Background: the outer segment of a cord-driven prosthetic finger. The middle and ring finger use the same one, so 120 are needed a year.

All sizes in mm from the joint pin's axis, y toward the tip, z out of the back.

- It turns freely, 0 to 90° toward the palm, on a fixed 3 mm pin between two round cheeks 9.4 apart, of radius 7.3. The hollow between them has a radius of 4.75. Above it, up to z = 6.8, a wall at y = 0 with corners of radius 2.9 joins the cheeks and stops this part at 0°. Below the pin the piece behind slopes back at 45°.
- A torsion spring 4.7 long and up to 5 across sits on the pin between the cheeks. Its leg reaches 7 forward at z = 1.75.
- A 0.8 mm cord arrives 4.7 below the pin, must keep that lever for the first 30° of the bend, while the knuckle closes to its stop, must not fall below it after that, and ends in this part. It has to be tied again in service. Pull: 24 N, briefly 88 N.
- A glued soft pad, 7 wide and 1 thick, lies under the tip from y = 15 to 37, then wraps 85° up round an axis at y = 37, z = -1.5 with an inner radius of 5.5.
- Dry use, up to 50 °C.

The cord decides the inside of this part. It needs a constant lever while the knuckle closes, so the tongue is round below the pin, with a radius of 4.3 mm: plus half the cord, that is 4.7 mm. The 5 mm slot for the spring leaves this drum standing.

From the drum the cord's channel, 1.6 mm wide, rises at 30° over a lip of 2 mm radius to a 4 mm pocket at y = 11.5. The pocket is open to the palm, so the knot can be tied again, and it ends 1.5 mm before the pad. Up to 30° of bend the cord lies on the drum. Past that it lifts off onto the lip, and its lever isn't constant any more: it grows to about 6.5 mm near 60° and is about 5 mm at 90°.

The tongue is 8.8 mm wide, which leaves 0.3 mm at each cheek, and its hole is drilled to 3.2 mm to run free on the pin.

I print it in PETG, for the 50 °C, standing on its palm face. That face is flat, 7 mm below the pin, and also seats the pad. Beyond it the underside rounds up at 5.5 mm radius. The width falls from about 14.4 mm at the joint to 11.6 mm near the tip.

The model, in FreeCAD:

```python
"""Fingertip. Shared by the middle and the ring finger."""

import math
import FreeCAD as App
import Part
from FreeCAD import Vector

FINGERS = {
    "Index": (35.5, 113, 35, 24, 49.5, 16.6, 14, 12),
    "Middle": (11.5, 109.5, 36, 32.5, 43.5, 16.6, 14.6, 11.6),
    "Ring": (-9.5, 109.5, 36, 30, 43.5, 16.6, 14.6, 11.6),
    "Little": (-29.3, 100.5, 35, 25, 43.5, 15, 13.2, 9.8),
}
MID_R = 7.3
TONGUES = {"Knuckle": (10.4, 4.6, 3), "Mid": (8.8, 4.3, 2.6)}  # width, radius about the pin, radius of the corners on the back
TIP_FLAT = 7
RELIEF = 45
ROUND_PLAY = 0.45
LEAD_IN = 0.4
PIN_D = 3
PIN_FREE = 3.2
SPRING_WIRE = 0.5
SPRINGS = {"Knuckle": (2.8, 9.5, 110), "Mid": (2.2, 7, 45)}  # coil radius, leg, preload angle: 7.7 N mm at straight and 0.07 a degree, 4.0 and 0.09
SPRING_SLOT, LEG_SEAT = 5, PIN_D / 2 + SPRING_WIRE
CORD_HOLE = 1.6
CORD_RISE = 30
TIP_LIP = 2
KNOT_AT, KNOT_D = 11.5, 4
FINGER_PAD = (7, 22, 1, 3.3)
FINGER_PAD_R = 5.5


def running(steps):
    """The running total of the steps, from 0."""
    run = [0]
    for step in steps:
        run.append(run[-1] + step)
    return run


def step_at(run, s):
    """The number of the step in which a running total reaches s."""
    return min(sum(v <= s for v in run), len(run) - 1) - 1


def spline(points, start, end):
    """A cubic spline through points at even parameters, with the given slopes at its ends."""
    n = len(points) - 1
    slopes = [start, *[(q - p) * 0.5 for p, q in zip(points, points[2:])], end]
    for _ in range(40):
        for i in range(1, n):
            slopes[i] = ((points[i + 1] - points[i - 1]) * 3 - slopes[i - 1] - slopes[i + 1]) * 0.25
    poles = [points[0], points[0] + start * (1 / 3)]
    poles += [points[i] * 2 - points[i + 1] + (slopes[i] * 2 + slopes[i + 1]) * (1 / 3) for i in range(1, n)]
    poles += [points[n] - end * (1 / 3), points[n]]
    curve = Part.BSplineCurve()
    curve.buildFromPolesMultsKnots(poles, [4] + [1] * (n - 1) + [4], [float(i) for i in range(n + 1)], False, 3)
    return curve.toShape()


def section(xa, ya, xb, yb, z0, z1, mid, upper, lower):
    """An upright outline between two points of the plan. Fullness 2 is an ellipse, 6 nearly square."""
    a, b, fine = Vector(xa, ya, mid), Vector(xb, yb, mid), []
    for k in range(361):
        across, up = math.sin(math.radians(k)), -math.cos(math.radians(k))
        n, high = (upper, z1 - mid) if up > 0 else (lower, mid - z0)
        r = (abs(across) ** n + abs(up) ** n) ** (-1 / n)
        fine.append((a + b) * 0.5 + (b - a) * (0.5 * r * across) + Vector(0, 0, high * r * up))
    run = running([(q - p).Length for p, q in zip(fine, fine[1:])])
    points = []
    for k in range(28):
        s = run[-1] * k / 28
        i = step_at(run, s)
        points.append(fine[i] + (fine[i + 1] - fine[i]) * ((s - run[i]) / (run[i + 1] - run[i])))
    way = lambda k: (points[k + 1] - points[k - 1]) * (2 / 3) - (points[k + 2] - points[k - 2]) * (1 / 12)
    spans = ((-5, 5), (5, 23))  # the underside, and the rest
    return Part.Wire([spline([points[k] for k in range(i, j + 1)], way(i), way(j)) for i, j in spans])


def even(rows, count, sizes):
    """Rows at even steps, on curves through the given rows that never overshoot them."""
    steps = [math.dist(a[:sizes], b[:sizes]) for a, b in zip(rows, rows[1:])]
    rates = [[(v - u) / h for u, v in zip(a, b)] for a, b, h in zip(rows, rows[1:], steps)]
    slopes = [rates[0], *([2 * p * q / (p + q) if p * q > 0 else 0 for p, q in zip(a, b)] for a, b in zip(rates, rates[1:])), rates[-1]]
    run, out = running(steps), []
    for i in range(count):
        s = run[-1] * i / (count - 1)
        k = step_at(run, s)
        t, h = (s - run[k]) / steps[k], steps[k]
        out.append([(1 + 2 * t) * (1 - t) ** 2 * a + t * (1 - t) ** 2 * h * p + t * t * (3 - 2 * t) * b + t * t * (t - 1) * h * q
                    for a, b, p, q in zip(rows[k], rows[k + 1], slopes[k], slopes[k + 1])])
    return out


def skin(rows, count):
    return Part.makeLoft([section(*row) for row in even(rows, count, 6)], True, False, False, 8)


def polar(r, angle):
    return r * math.cos(math.radians(angle)), r * math.sin(math.radians(angle))


def arc(r, start, end, y=0, z=0):
    """Three points (y, z) of an arc."""
    return [(y + u, z + v) for u, v in (polar(r, angle) for angle in (start, (start + end) / 2, end))]


def slab(bend, corners, width):
    """A slab across the finger. Its outline is an arc, closed by straight lines through the corners (y, z)."""
    bend = [Vector(-width / 2, *p) for p in bend]
    corners = [Vector(-width / 2, *p) for p in corners]
    lines = Part.makePolygon([bend[-1], *corners, bend[0]])
    outline = Part.Wire([Part.Arc(*bend).toShape(), *lines.Edges])
    return Part.Face(outline).extrude(Vector(width, 0, 0))


def nose(width, radius):
    """The upper part of a tongue, with round corners on its back."""
    block = Part.makeBox(width, 30, 15, Vector(-width / 2, 0, 0))
    return block.makeFillet(radius, [e for e in block.Edges if e.BoundBox.ZLength > 14 and e.CenterOfMass.y < 1])


def spring_sag(joint):
    """The legs press the coil down onto its pin."""
    return SPRINGS[joint][0] - (SPRING_WIRE + PIN_D) / 2


def tongue_cut(joint, cheek_r):
    """What the piece ahead of a pin loses: it keeps a tongue, slotted for the spring. At the mid joint the slot leaves a drum for the cord."""
    (tongue, round_r, nose_r), (coil, leg, _) = TONGUES[joint], SPRINGS[joint]
    keep = slab(arc(round_r, 0, 360 - RELIEF), [polar(30, -RELIEF), (30, 0)], tongue).fuse(nose(tongue, nose_r))
    behind = [(0, 20), (-30, 20), (-30, -30), polar(30, -RELIEF)]
    cut = slab(arc(cheek_r + ROUND_PLAY, -RELIEF, 90), behind, 24).cut(keep)

    low = -97 if joint == "Mid" else -RELIEF
    coil_r = coil + SPRING_WIRE / 2 + spring_sag(joint) + 0.2
    slot = slab(arc(coil_r, low, 90), [(0, round_r + 1), (-30, round_r + 1), (-30, -30), polar(30, low)], SPRING_SLOT)
    legs = Part.makeBox(SPRING_SLOT, leg + 1, 1.4, Vector(-SPRING_SLOT / 2, 0, LEG_SEAT - 1.4))

    mouth = tongue / 2 + 0.1
    pin = Part.makeCylinder(PIN_FREE / 2, 2 * (mouth - LEAD_IN), Vector(LEAD_IN - mouth, 0, 0), Vector(1, 0, 0))
    leads = [Part.makeCone(PIN_FREE / 2 + LEAD_IN, PIN_FREE / 2, LEAD_IN, Vector(side * mouth, 0, 0), Vector(-side, 0, 0)) for side in (1, -1)]
    return cut.multiFuse([slot, legs, pin, *leads])


def pad_seat(name):
    """The axis of the round seat under a fingertip's end."""
    return FINGERS[name][4] - FINGER_PAD_R - FINGER_PAD[2], FINGER_PAD_R - TIP_FLAT


def finger_row(y, width, bottom, top, upper=2.1, lower=2.9):
    return (-width / 2, y, width / 2, y, bottom, top, (bottom + top) / 2, upper, lower)


def tip_way(along, drop=0):
    """A point of the cord's way in a fingertip: it rises from the drum to the knot."""
    return tuple(a + b for a, b in zip(polar(TONGUES["Mid"][1] + drop, CORD_RISE - 90), polar(along, CORD_RISE)))


def finger_tip(name):
    length, _, mid, end = FINGERS[name][4:]
    dome, low, high, point = 8.5, -TIP_FLAT - 0.7, 4.2, -1
    rows = [finger_row(-6, mid - 0.2, low, MID_R - 0.1, 2.3), finger_row(8, mid - 0.2, low, MID_R - 0.1, 2.3), finger_row(length / 2, (2 * mid + end) / 3, low, 6.3), finger_row(length - dome, end, low, high, lower=3.6)]
    for f in (0.9, 0.72, 0.5, 0.28, 0.1):
        rows.append(finger_row(length - dome * (1 - math.sqrt(1 - f * f)), end * f, point + (low - point) * math.sqrt(f), point + (high - point) * f, lower=3.6))
    tip = skin(rows, 26)

    # the palm face and the pad's seat
    y, z = pad_seat(name)
    tip = tip.cut(slab(arc(FINGER_PAD_R, 0, -90, y, z), [(-10, -TIP_FLAT), (-10, -12), (y + 10, -12), (y + 10, z)], 24))
    tip = tip.cut(tongue_cut("Mid", MID_R))

    # The cord's way, and an open pocket in which the knot can be tied again
    mouth = polar((TONGUES["Mid"][1] + CORD_HOLE) / math.cos(math.radians(90 - RELIEF - CORD_RISE)), -RELIEF)
    inward = polar(TIP_LIP / math.sin(math.radians((RELIEF + CORD_RISE) / 2)), (CORD_RISE - RELIEF) / 2)
    lip = arc(TIP_LIP, 270 - RELIEF, 90 + CORD_RISE, mouth[0] + inward[0], mouth[1] + inward[1])
    tip = tip.cut(slab(lip, [tip_way(10, CORD_HOLE), tip_way(10), tip_way(-6), polar(14, -RELIEF)], CORD_HOLE))
    tip = tip.cut(Part.makeCylinder(KNOT_D / 2, 12, Vector(0, KNOT_AT, 2.5 - 12)))
    return tip.removeSplitter()


result = finger_tip("Middle")
Part.show(result)
```
